Behind the blade of a screeding robot, a floating plate compacts and smooths a strip of concrete 2,000 mm wide, including a 3 mm cap on each end. A motor at its middle shakes it with 1 kN at 50 Hz. Three steel channels, 182 mm wide inside and bent to an inside radius of 4 mm, straddle it and rest 82 mm above its sole. They lie against its trailing side, and shims, nominally 2 mm thick, fill the gap at their leading legs; they are held by M6 screws through both legs, 70 mm above the sole. Along the plate from its middle, the screws are at 0, ±42 and ±84 mm for the motor, and at ±376 and ±424 mm for the two suspension points. The legs reach down to 58 mm. The plate must ride up over fresh concrete without digging in, stay flat, keep water out and be light enough to float. 200 a year.

A plate that floats has to be light, yet it overhangs its suspension by about 600 mm at each end. A closed box is the stiffest shape for its weight. I extrude it in 6063-T6: 400 m a year repay the die, and there are no long welds to warp the sole. The section weighs about 6.4 kg/m, or 13 kg in all.

The box is 180 mm wide and 58 mm high, with a 4 mm sole and two 3 mm webs that keep the sole from drumming. The leading edge is bevelled by 22 mm so that concrete passes under it. A 23 mm lip trails behind.

Two ribs, 8 mm thick and rising to 82 mm, carry the channels. Their outer corners are chamfered by 5 mm for the channels' bends: on the trailing rib, the edges of a 3 mm chamfer would foul the 4 mm bends by about 0.1 mm. Nine 8.7 mm holes in each rib take clinch nuts.

Each of the three cells has a 4.9 mm vent in its roof for the welding of the caps, closed afterwards with a sealed rivet. The rivet is a nominal 4.8 mm, but may measure 4.88 mm and then wouldn't go into a 4.8 mm hole: the vents may measure 4.9 to 5.0 mm.

CAD program (build123d, mm):

```python
"""Vibrating plate."""

from build123d import *

LINK_X = 400
PLATE_L = 2000
PLATE_W = 180
PLATE_BOX = 58
PLATE_H = 82
PLATE_LIP = 23
PLATE_WALL = 4
PLATE_RIB = 8
CAP_T, RIB_SCREW_Z = 3, 70
WEB_YS, WEB_T, CELL_VENTS, VENT_HOLE = (60, 120), 3, (20, 90, 160), 4.9  # each cell has a vent for welding, under the vibrator base; a sealed 4.8 rivet closes it
BRIDGE_SCREWS = (-24, 24)
RIB_CHAMFER = 5  # clears the channels' bends, 4 inside
CLINCH_HOLE = 8.7  # for M6 clinch nuts
BASE_SCREWS = (-84, -42, 0, 42, 84)
X, Y, Z = Vector(1, 0, 0), Vector(0, 1, 0), Vector(0, 0, 1)
DOWN = (Align.CENTER, Align.CENTER, Align.MAX)
CUT = Mode.SUBTRACT
BOTH = (1, -1)


def at(origin, z=Z, x=None):
    """The place whose z axis, and x axis if given, point these ways."""
    return Plane(origin, x_dir=x if x is not None else X if abs(z.X) < 0.9 else Y, z_dir=z).location


def rounded(corners):
    """A face through corners (x, y), or (x, y, radius) where one is rounded."""
    with BuildSketch() as face:
        Polygon(*[c[:2] for c in corners], align=None)
        for x, y, radius in (c for c in corners if len(c) > 2):
            fillet(face.vertices().sort_by_distance((x, y, 0))[0], radius)
    return face.sketch


def holes(diameter, depth, places):
    """Holes that go down from places: Locations, or (x, y) on a plate of this thickness."""
    with Locations(*[p if isinstance(p, Location) else (*p, depth) for p in places]):
        Cylinder(diameter / 2, depth, align=DOWN, mode=CUT)


PLATE_HALF, PLATE_NOSE = PLATE_L / 2 - CAP_T, 22
PLATE_OUTLINE = [(-PLATE_LIP, 0), (PLATE_W - PLATE_NOSE, 0), (PLATE_W, PLATE_NOSE), (PLATE_W, PLATE_H - RIB_CHAMFER), (PLATE_W - RIB_CHAMFER, PLATE_H), (PLATE_W - PLATE_RIB, PLATE_H), (PLATE_W - PLATE_RIB, PLATE_BOX),
                 (PLATE_RIB, PLATE_BOX), (PLATE_RIB, PLATE_H), (RIB_CHAMFER, PLATE_H), (0, PLATE_H - RIB_CHAMFER), (0, PLATE_WALL), (-PLATE_LIP, PLATE_WALL)]
RIB_SCREWS = [*BASE_SCREWS, *(s * LINK_X + x for s in BOTH for x in BRIDGE_SCREWS)]


def web_side(web, side):
    """One flank of a web inside the plate, upward."""
    return [(WEB_YS[web] + side * WEB_T / 2, z) for z in (PLATE_WALL, PLATE_BOX - 3)]


PLATE_CELLS = [[(PLATE_WALL, PLATE_BOX - 3), (PLATE_WALL, PLATE_WALL), *web_side(0, -1)], [*web_side(0, 1)[::-1], *web_side(1, -1)],
               [*web_side(1, 1)[::-1], (PLATE_W - PLATE_NOSE - 1.5, PLATE_WALL), (PLATE_W - PLATE_WALL, PLATE_NOSE + 1.5), (PLATE_W - PLATE_WALL, PLATE_BOX - 3)]]

with BuildPart() as plate:
    with BuildSketch(Plane.YZ):
        add(rounded(PLATE_OUTLINE))
        for cell in PLATE_CELLS:
            add(rounded(cell), mode=CUT)
    extrude(amount=PLATE_HALF, both=True)
    holes(CLINCH_HOLE, PLATE_RIB, [at((x, y, RIB_SCREW_Z), way) for x in RIB_SCREWS for y, way in ((0, -Y), (PLATE_W, Y))])
    holes(VENT_HOLE, PLATE_WALL, [Pos(0, y, PLATE_BOX) for y in CELL_VENTS])

result = plate.part
```
